Task: carry a gripper piston's push through a seal to two levers. Distances run forward from the rod's rear end, at rest; the stroke is 2.6 mm forward.
- 0 to 1 mm: sits in a 4.8 mm recess in the piston, held by an M2.5 screw that enters 5.2 mm.
- 1 to 4.2 mm: carries a nitrile washer (4.5 mm bore) and a ring magnet (5 mm bore, 9 mm outside), which must be clamped against the piston.
- 5.2 mm: a stop sleeve of 5.1 mm bore bears rearward here with up to 55 N, when the gripper closes empty.
- 15.2 to 17.3 mm: lip seal for a 5 mm rod.
- 17.3 to 19.6 mm: guide hole, 5 H7.
- 21.6 mm: a 2 x 6 mm cross pin, on which two levers lap, 2.0 mm thick together and reaching 2.1 mm below it. Two fixed sheets, 7.0 mm apart, keep the pin from sliding out.
- Nothing may stand beyond 23.9 mm.

The levers take up to 42 N. Yearly need: 4,000.

The rod is turned from stainless 303, and its sealing length is ground to 4.97 mm h6 for the lip seal and the guide hole.

A 4.75 mm spigot centres the piston and passes through the magnet. It is larger than the washer's 4.5 mm bore, so the washer also grips and seals on it. A collar, 7.5 mm in diameter and 1 mm thick, backs the magnet from 4.2 mm and gives the stop sleeve its shoulder at 5.2 mm.

The head is slit 2.2 mm wide for the two levers. The slit starts at 18.6 mm, which leaves 0.9 mm under the levers at rest, about 0.4 mm when they tilt at full stroke, and 1.3 mm of whole rod ahead of the seal. The stroke carries it further away, so in use the seal never meets an edge. At assembly, however, the head has to pass through the seal, and a slit cut straight into the 4.97 mm rod would leave edges of 64 degrees, which can cut the lip. So the head is turned down to 4.75 mm, from a shoulder that is level with the slit's floor and rounded by 0.1 mm. The slit's long edges are rounded by 0.4 mm, a 0.3 mm chamfer runs right round the end of each ear, and both mouths of the pin's hole are countersunk. This costs some guidance: at rest the guide hole holds 1.2 mm of full-size rod, and its whole 2.3 mm only from 1.1 mm of stroke.

The pin bears on at least 0.9 mm of each ear: 42 / (2 x 0.9 x 2) = about 12 MPa of bearing pressure. Their 2.02 mm hole lets the pin slip in. At 23.6 mm the rod ends 0.3 mm short of its limit.

The part in OpenSCAD (millimetres):

```openscad
// Piston rod.

$fn = 96;
eps = 0.001;

PUSH = 0.02;
PIVOT_Z = 34.2;
M25 = 2.5;
M25_PITCH = 0.45;
DRILL_POINT = 118;
SPIGOT_DEPTH = 1;  // free depth of the locating recess in the gripper body's rear face
ROD_D = 5;
RUN = 0.03;  // running clearance
SLIP = 0.05;  // clearance of parts that are pushed together
LEAD = 0.3;
CLIP_T = 1;
COVER_Z = SPIGOT_DEPTH + CLIP_T;
COVER_L = 4;
BUMPER_T = 2.1;
BUMPER_POCKET = 1.5;
BUMPER_Z = COVER_Z + COVER_L - BUMPER_POCKET;
PISTON_Z = BUMPER_Z + BUMPER_T;
PISTON_L = 5.8;
PISTON_PILOT_D = 4.8;  // recess for the rod's spigot
PISTON_PILOT = 1;
WASHER_FITTED = 1.2;
MAGNET_T = 2;
ROD_Z = PISTON_Z + PISTON_L - PISTON_PILOT;
SPIGOT_D = PISTON_PILOT_D - SLIP;
SPIGOT_L = PISTON_PILOT + WASHER_FITTED + MAGNET_T;
COLLAR_D = 7.5;
COLLAR_T = 1;
ROD_THREAD = 6.1;
ROD_DRILL = 7;
ROD_SLOT_W = 2.2;
ROD_SLOT_DEPTH = 5;
ROD_HEAD = 2;  // the head ends ROD_HEAD above its pin
HEAD_D = 4.75;  // the head passes through the lip seal, so its edges are round
EAR_R = 0.4;
SHOULDER_R = 0.1;
PIN_MOUTH = 0.45 + 0.05;  // countersink of the cross hole, measured at ROD_D
ROD_PIN_DROP = 1.2;
FORK_PIN_D = 2;
FORK_PIN_HOLE = FORK_PIN_D + PUSH;
ROD_PIN_Z = PIVOT_Z - ROD_PIN_DROP;
ROD_L = ROD_PIN_Z + ROD_HEAD - ROD_Z;
EAR_Z = ROD_L - ROD_SLOT_DEPTH;  // the slit's floor and the shoulder

// Length of a twist drill's point.
function point_length(d) = d / 2 / tan(DRILL_POINT / 2);

// A blind hole up from z = 0, ending in the drill's point.
module drilled(d, depth) {
    rotate_extrude()
        polygon([[0, -eps], [d / 2, -eps], [d / 2, depth], [0, depth + point_length(d)]]);
}

// A blind tapped hole up from z = 0.
module tapped(d, pitch, thread, drill) {
    drilled(d - pitch, drill);
    translate([0, 0, -eps])
        cylinder(d = d, h = thread + eps);
}

// Spigot, collar and rod up to the shoulder.
module shaft() {
    r = (ROD_D - RUN) / 2;
    rotate_extrude()
        polygon(concat(
            [
                [0, 0],
                [SPIGOT_D / 2 - LEAD, 0],
                [SPIGOT_D / 2, LEAD],
                [SPIGOT_D / 2, SPIGOT_L],
                [COLLAR_D / 2, SPIGOT_L],
                [COLLAR_D / 2, SPIGOT_L + COLLAR_T],
                [r, SPIGOT_L + COLLAR_T]
            ],
            [for (a = [0:7.5:90])
                [r - SHOULDER_R + SHOULDER_R * cos(a), EAR_Z - SHOULDER_R + SHOULDER_R * sin(a)]],
            [[0, EAR_Z]]
        ));
}

// Outline of the ear on the +y side, with round corners, drawn in by inset.
module ear_outline(inset = 0) {
    offset(r = EAR_R - inset)
        offset(delta = -EAR_R)
            intersection() {
                circle(d = HEAD_D);
                translate([-ROD_D / 2, ROD_SLOT_W / 2])
                    square([ROD_D, ROD_D]);
            }
}

module ear() {
    hull() {
        translate([0, 0, EAR_Z - eps])
            linear_extrude(ROD_SLOT_DEPTH - LEAD + eps)
                ear_outline();
        translate([0, 0, ROD_L - eps])
            linear_extrude(eps)
                ear_outline(LEAD);
    }
}

// Cross hole, countersunk at both mouths.
module cross_hole() {
    translate([0, 0, ROD_L - ROD_HEAD])
        for (side = [-1, 1])
            rotate([-90 * side, 0, 0]) {
                translate([0, 0, -eps])
                    cylinder(d = FORK_PIN_HOLE, h = ROD_D / 2 + eps);
                translate([0, 0, ROD_D / 2 - PIN_MOUTH])
                    cylinder(r1 = FORK_PIN_HOLE / 2, r2 = FORK_PIN_HOLE / 2 + PIN_MOUTH, h = PIN_MOUTH);
            }
}

difference() {
    union() {
        shaft();
        // forked head, its two ears standing on the shoulder
        ear();
        mirror([0, 1, 0]) ear();
    }
    tapped(M25, M25_PITCH, ROD_THREAD, ROD_DRILL);
    cross_hole();
}
```
